Design the conductor for the lower half of a 10 kV transformer coil, cast in resin together with the upper half. Three per unit, 900 a year.

It has 341 turns, tapped at 309 and 325, with 15.4 V a turn. It carries 33.3 A, and 555 A for 2 s in a short circuit.

The coil is oblong. Radii are from the centres of its round ends, 70 mm before and behind its axis; heights are from its middle. Conductor may lie at radii 196 to 209 and 233 to 246, from 15 to 410 below the middle. Cooling ducts lie between, except at the rear centre.

At the rear, brass inserts take the ends in holes 7.25 mm wide and 9 deep:
- turns 309, 325 and 341: 28 mm to one side, at heights +52.5, −17.5 and −87.5, mouths 344 behind the axis
- line end: central, at −355, mouth 354 behind.

On the way to the inserts the tails may leave these radii and heights. Except at the inserts, they must stay under a glass mesh. Its inside is flat over the middle 120 mm, 339 mm behind the axis, and slopes straight from there to meet the 246 mm radius at a tangent.

Soldering heat must not reach the enamelled turns.

The winding must keep the voltage between neighbouring layers low and bring four ends out at the rear. Two copper strips of 4 x 2.5 mm, one on the other, give 20 mm² and 1.7 A/mm².

They are wound in two sections 188 mm high, 19 mm apart, each with two layers inside the ducts and two outside. A layer holds up to 43 turns, so neighbours differ by at most 86 × 15.4 V = 1.3 kV. Over the 2 mm left for glass cloth that is 0.66 kV/mm. Layers over the full 395 mm would roughly double it.

Both sections start at the gap between them, on the innermost layer, and cross the duct space at the rear centre. They finish on the outermost layer, so both ends and the taps leave outward without passing through another layer. Sixteen turns take 70 mm, which spaces the taps.

Each tail is the strip itself, drawn out in an unbroken loop with a 7.2 mm round tip. Along the tail, the soldered joint lies at least 125 mm from the enamelled turns. Once the tail is bent to its place, though, a tap's joint is only 29 mm from the outermost layer. Each insert must therefore be soldered on while its tail stands straight out, with a chill clamp on the tail and a shield over the coil, and the tail bent afterwards.

The model, in CadQuery:

```python
"""Lower HV winding."""

import math
import cadquery as cq

HV_STRIP, HV_STRANDS = (4, 2.5), 2  # one strip on the other; 16 turns to 70 mm, and 43 to a layer
BRACKET_Y = 245
COIL_H = 910
COIL_R = 250
COIL_ARC_Y = 70
HV_BORE_R, HV_COVER, HV_BUILD = 192, 4, 13  # bore, resin over the winding, and the winding on each side of the ducts
HV_PACKS = [(r, r + HV_BUILD) for r in (HV_BORE_R + HV_COVER, COIL_R - HV_COVER - HV_BUILD)]
INTERLEAF_T = 2
HV_LAYER_T = (HV_BUILD - INTERLEAF_T) / 2
HV_LAYERS = [(r, r + HV_LAYER_T) for inner, outer in HV_PACKS for r in (inner, outer - HV_LAYER_T)]
HV_SECTION_H, HV_SECTION_GAP, HV_TAP_GAP, HV_CROSSOVER = 188, 19, 30, 8
HV_FLOORS = [HV_TAP_GAP / 2 + k * (HV_SECTION_H + HV_SECTION_GAP) for k in range(2)]
END_TURN_AT = 2.5  # from the end of a layer to the middle of its last turn
END_TURN_Z = HV_FLOORS[1] + HV_SECTION_H - END_TURN_AT
TAIL_D, TAIL_BEND_R = 7.2, 10  # the four strips of a loop, drawn round as they are swaged at the tip
TAIL_ROOT_X, TAIL_LANE_X, TAIL_LANE_Y = 95, 56, 333  # where a tail leaves its turn, and its lane between the outermost layer and the inserts
HV_DUCT_R = (HV_BORE_R + COIL_R) / 2
INSULATOR_L = 145
LINE_Y, TAP_Y = BRACKET_Y + INSULATOR_L, 380  # contact faces
LINE_Z = 355  # line terminals, each way from the coil's middle
TAP_COUNT, TAP_PITCH, TAP_SPAN = 6, 70, 66  # the span is that of an outside link, which joins a tap of one half to a tap of the other; it is too short for two taps of one half, whose turns it would short
TAP_X = math.sqrt(TAP_SPAN ** 2 - (TAP_PITCH / 2) ** 2) / 2
TAPS = [(TAP_X * (1 if k % 2 else -1), ((TAP_COUNT - 1) / 2 - k) * TAP_PITCH / 2) for k in range(TAP_COUNT)]
INSERT_L = 36
INSERT_SOCKET = 9


def oblong_ring(inner, outer, floor, height):
    return (
        cq.Workplane(origin=(0, 0, floor))
        .slot2D(2 * (COIL_ARC_Y + outer), 2 * outer, 90)
        .slot2D(2 * (COIL_ARC_Y + inner), 2 * inner, 90)
        .extrude(height)
    )


def bent_path(corners, radius):
    return cq.Wire.makePolygon([cq.Vector(*corner) for corner in corners]).fillet(radius)


def bent_strip(corners, radius, width, thickness):
    """A strip whose middle runs through the corners (y, z), on that radius, setting out along y."""
    points = [(0, y, z) for y, z in corners]
    return cq.Workplane("XZ", origin=points[0]).rect(width, thickness).sweep(bent_path(points, radius))


SECTIONS = list(zip(HV_FLOORS, (-1, 1)))  # floor, and the way the section faces
TURNING_ENDS = (1, -1)  # the end of a section at which the inner pack, and the outer, climbs to its second layer
LINE_PLACES = [(0, LINE_Y, z) for z in (LINE_Z, -LINE_Z)]
TAP_PLACES = [(x, TAP_Y, z) for x, z in TAPS]
TAPPED_Z = [z + TAP_PITCH for _, z in TAPS[::2]]  # turns 309, 325 and 341 of a half
# flank, z, contact, via
LOWER_TAILS = [
    (1, -END_TURN_Z, LINE_PLACES[1], []),
    (-1, -TAPPED_Z[0], TAP_PLACES[1], [(-TAP_X / 2, -TAPPED_Z[0]), ((TAP_X + TAIL_LANE_X) / 2, -TAPPED_Z[2])]),
    (-1, -TAPPED_Z[1], TAP_PLACES[3], [(0, -TAPPED_Z[1])]),
    (1, -TAPPED_Z[2], TAP_PLACES[5], []),
]


def tail_corners(flank, z, contact, via):
    root_y = COIL_ARC_Y + math.sqrt((sum(HV_LAYERS[-1]) / 2) ** 2 - TAIL_ROOT_X ** 2)
    tip_x, contact_y, tip_z = contact
    tip = (tip_x, contact_y + INSERT_SOCKET - INSERT_L, tip_z)
    lane = [(flank * TAIL_LANE_X, z), *via, (tip_x, tip_z)]
    return [(flank * TAIL_ROOT_X, root_y, z), *[(x, TAIL_LANE_Y, lane_z) for x, lane_z in lane], tip]


def hv_tails(tails):
    """At each end and tap the strip itself is drawn out in an unbroken loop, 125 long or more, so that the only joint lies that far along it from the enamelled turns."""
    loops = cq.Workplane()
    for tail in tails:
        corners = tail_corners(*tail)[::-1]  # from the tip back to the turn
        loop = cq.Workplane("XZ", origin=corners[0]).circle(TAIL_D / 2).sweep(bent_path(corners, TAIL_BEND_R))
        loops = loops.union(loop)
    core_r = HV_LAYERS[-1][1] - HV_STRANDS * HV_STRIP[1]
    core = cq.Workplane().slot2D(2 * (COIL_ARC_Y + core_r), 2 * core_r, 90).extrude(COIL_H / 2, both=True)
    return loops.cut(core)


def layer_climb(pack, floor, way):
    """Where the strip passes a pack's interleaf."""
    y = COIL_ARC_Y + sum(HV_PACKS[pack]) / 2
    z = floor + HV_SECTION_H / 2 + way * TURNING_ENDS[pack] * (HV_SECTION_H - HV_CROSSOVER) / 2
    return cq.Workplane(origin=(0, y, z)).box(HV_CROSSOVER, HV_CROSSOVER, HV_CROSSOVER)


def hv_sections():
    """Half a phase: two sections, each wound from the gap between them, with two layers inside the ducts and two outside."""
    first, second, third, _ = (COIL_ARC_Y + sum(layer) / 2 for layer in HV_LAYERS)
    lane, gap_z, strips = COIL_ARC_Y + HV_DUCT_R, HV_FLOORS[1] - HV_SECTION_GAP / 2, HV_STRANDS * HV_STRIP[1]
    near, far = HV_SECTION_GAP / 2 + HV_CROSSOVER, HV_SECTION_GAP / 2 + HV_SECTION_H - HV_CROSSOVER
    winding = cq.Workplane(origin=(0, first, gap_z)).box(HV_CROSSOVER, strips, HV_SECTION_GAP)
    for floor, way in SECTIONS:
        for inner, outer in HV_LAYERS:
            winding = winding.union(oblong_ring(inner, outer, floor, HV_SECTION_H))
        for pack in range(len(HV_PACKS)):
            winding = winding.union(layer_climb(pack, floor, way))
    # Between the ducts the strip crosses to the section's far end, where the outer layer therefore finishes
    for way in (-1, 1):
        corners = [(y, gap_z + way * z) for y, z in ((second, near), (lane, near), (lane, far), (third, far))]
        winding = winding.union(bent_strip(corners, HV_CROSSOVER, HV_CROSSOVER, strips))
    return winding


winding = hv_sections().rotate((0, 0, 0), (0, 1, 0), 180).union(hv_tails(LOWER_TAILS))

result = winding
```
